- Short post between a floor lamp's base and its lowest pivot. Heights are from the floor.
- Top: it enters a 16 mm socket whose floor is at 67 mm, 8 mm below the pivot.
- Bottom: it rests on a collar whose top is at 29.7 mm and whose bore is 12.1 mm. Below follow a sheet cover and an iron web with 12.5 mm holes; collar, cover and web are 10.6 mm thick together.
- A 1 mm lock washer and a 6 mm thick M12 × 1 nut clamp them from below.
- A 4.3 mm electric lead runs up through the post. A push-in bush for a 7 mm hole protects it at the bottom.
- Bending up to 13 N m, at which the lamp tips.
- Visible; dry rooms; 2,000 a year.

The post has to carry bending, clamp the base and pass a lead, all on one axis. One turned piece does it: S235 bar of 15.875 mm, which leaves about 0.1 mm on diameter in the socket for brazing.

The body is 37.3 mm long, from collar to socket floor. It steps down to a 12 mm tail, so the shoulder bears on the collar. The tail is 18.5 mm long: 10.6 for the stack, 7 for washer and nut, and 0.9 to spare. Only its last 11 mm is threaded.

A 7 mm bore takes bush and lead. It is countersunk to 11 mm at the top, so that the lead meets no sharp edge.

The weakest section is the thread's root, 10.8 mm outside and 7 mm inside. Even if it took all the bending alone, the stress would be 13,000 / 102 = 127 MPa.

The model, in CadQuery:

```python
"""Stem. z = 0 is the shoulder that bears on the collar, 29.7 mm above the floor; z points up."""

import cadquery as cq

FOOT_Z = 75
MOUTH_D = 11
STEM_D = 15.875
POST_THREAD = 12
POST_TAIL = 18.5
WIREWAY = 7
EDGE = 0.3
BASE_H = 27
COLLAR_T = 2.66
BARREL_FLOOR = 8
STEM_L = FOOT_Z - BARREL_FLOOR - BASE_H - COLLAR_T

stem = (
    cq.Workplane("XY")
    .circle(STEM_D / 2)
    .extrude(STEM_L)
    .faces("<Z")
    .workplane()
    .circle(POST_THREAD / 2)
    .extrude(POST_TAIL)
    .faces("<Z")
    .edges()
    .chamfer(2 * EDGE)
    .faces(">Z")
    .workplane()
    .cskHole(WIREWAY, MOUTH_D, 90)
)

result = stem
```
